- Carries a motor and rotor, 0.12 kg together, on a centrifuge's deck, and keeps spilled sample off the motor. The rotor turns above the deck; the motor, Ø27.7, hangs from height 5.5 down through it.
- Heights in mm from the deck, radii from the motor axis.
- Deck: a round kerb, Ø69.4 and 1.5 high, is there to centre the part. Inside it a Ø33.7 opening lets the motor through, with three Ø9 lobes under the isolators for their screws' heads. Three 2.9 mm screws come up through the deck at radius 24, at 90, 210 and 330 degrees.
- Three rubber isolators at radius 20, at 30, 150 and 270 degrees: bore 4.5, free length 10.2, to be squeezed to 9.6, middles at height 6.1. A washer and 2.2 mm screw close each from below.
- Rotor: a Ø18.8 boss comes down to height 20; the plate above it has its underside at 26.3. Tube tips pass at radius 30, height 14.
- Loads: 1.7 N turning at 100 Hz; 30 N upward when the rotor is pulled off.
- 70% ethanol; 20,000 a year.

Liquid must run outward and the tubes must pass, so the part is a cone: 75 mm across at the foot, with a wall of about 2 mm. The mouth is 22 mm wide, which leaves the rotor's boss 1.6 mm all round. A lip 1.2 mm high turns drips away from it and still stays 1.6 mm below the rotor's plate.

All fixings come from below, so the outside has no screw holes to leak. Three bosses take the deck screws. Three shouldered posts carry the isolators on 4.5 mm spigots, 9.6 mm long. The washer stops on the spigot's end, so the rubber's squeeze is set by the moulding and not by the screwdriver.

Bosses and spigots all point down. An open-and-shut mould in ABS therefore makes the piece, parted at its foot.

The part in FreeCAD (millimetres):

```python
"""Motor cover. The motor's axis is z, and the deck's top lies at z = 50: take 50 off for heights from the deck."""

import math
import FreeCAD as App
import Part
from FreeCAD import Vector

WALL, DRAFT = 2, 0.6
PILOT = 2.3
BOSS_D = 6
DECK_Z = 50
CONE = ((37.5, DECK_Z), (37.4, 51), (20, 67), (17.5, 73.5))  # radius, height
MOUTH_R, MOUTH_LIP = 11, 1.2
COVER_R = 24
MOUNT_R = 20
SPIGOT_D = 4.5
PLATE_Z = 55.5
PLATE_T = 1.2
SLEEVE_L = 4.2


def polar(radius, count, start):
    """Points evenly spaced on a circle about z."""
    angles = [math.radians(start + i * 360 / count) for i in range(count)]
    return [Vector(radius * math.cos(a), radius * math.sin(a), 0) for a in angles]


COVER_SCREWS = polar(COVER_R, 3, 90)
MOUNTS = polar(MOUNT_R, 3, 30)
SPIGOT_Z = PLATE_Z - SLEEVE_L


def turned(*points):
    """A solid of revolution about z from (radius, height) corners."""
    corners = [Vector(r, 0, z) for r, z in points]
    face = Part.Face(Part.makePolygon(corners + corners[:1]))
    return face.revolve(Vector(0, 0, 0), Vector(0, 0, 1), 360)


def post(x, y, tip, root, size, draft=DRAFT):
    """A round post that has its size at the tip and widens by the draft toward the root."""
    length = abs(root - tip)
    more = 2 * length * math.tan(math.radians(draft))
    return Part.makeCone(size / 2, (size + more) / 2, length, Vector(x, y, tip), Vector(0, 0, root - tip))


def cover_form():
    """The cone as a solid that ends in the middle of its wall."""
    return turned((0, DECK_Z), *[(r - 1, z - 0.5 * (z > DECK_Z)) for r, z in CONE], (0, CONE[-1][1] - 0.5))


def make_motor_cover():
    (foot, z0), (_, z1), (neck, z2), (top, z3) = CONE
    lip = ((MOUTH_R + 1.8, z3), (MOUTH_R + 1.4, z3 + MOUTH_LIP), (MOUTH_R, z3 + MOUTH_LIP), (MOUTH_R - 0.1, z3 - WALL))  # turns drips from the mouth
    cover = turned(*CONE, *lip, (top - 1.4, z3 - WALL), (neck - 1.7, z2 - 1.1), (foot - 2.6, z1 - 0.3), (foot - 2.5, z0))
    bends = [e for e in cover.Edges if isinstance(e.Curve, Part.Circle) and top - WALL < e.Curve.Radius < neck + 0.01]
    cover = cover.makeFillet(1.2, bends)
    form = cover_form()
    for p in COVER_SCREWS:
        cover = cover.fuse(post(p.x, p.y, z0, z2, BOSS_D).common(form))
        cover = cover.cut(post(p.x, p.y, z0 + 10, z0, PILOT - 0.1, draft=0.5))
    for p in MOUNTS:  # shouldered posts for the isolators
        shoulder = PLATE_Z + PLATE_T + SLEEVE_L
        cover = cover.fuse(post(p.x, p.y, shoulder, z3, 6.6).common(form))
        cover = cover.fuse(post(p.x, p.y, SPIGOT_Z, shoulder, SPIGOT_D))
        cover = cover.cut(post(p.x, p.y, SPIGOT_Z + 10.5, SPIGOT_Z, 1.6, draft=0.5))
    return cover.removeSplitter()


result = make_motor_cover()
Part.show(result)
```
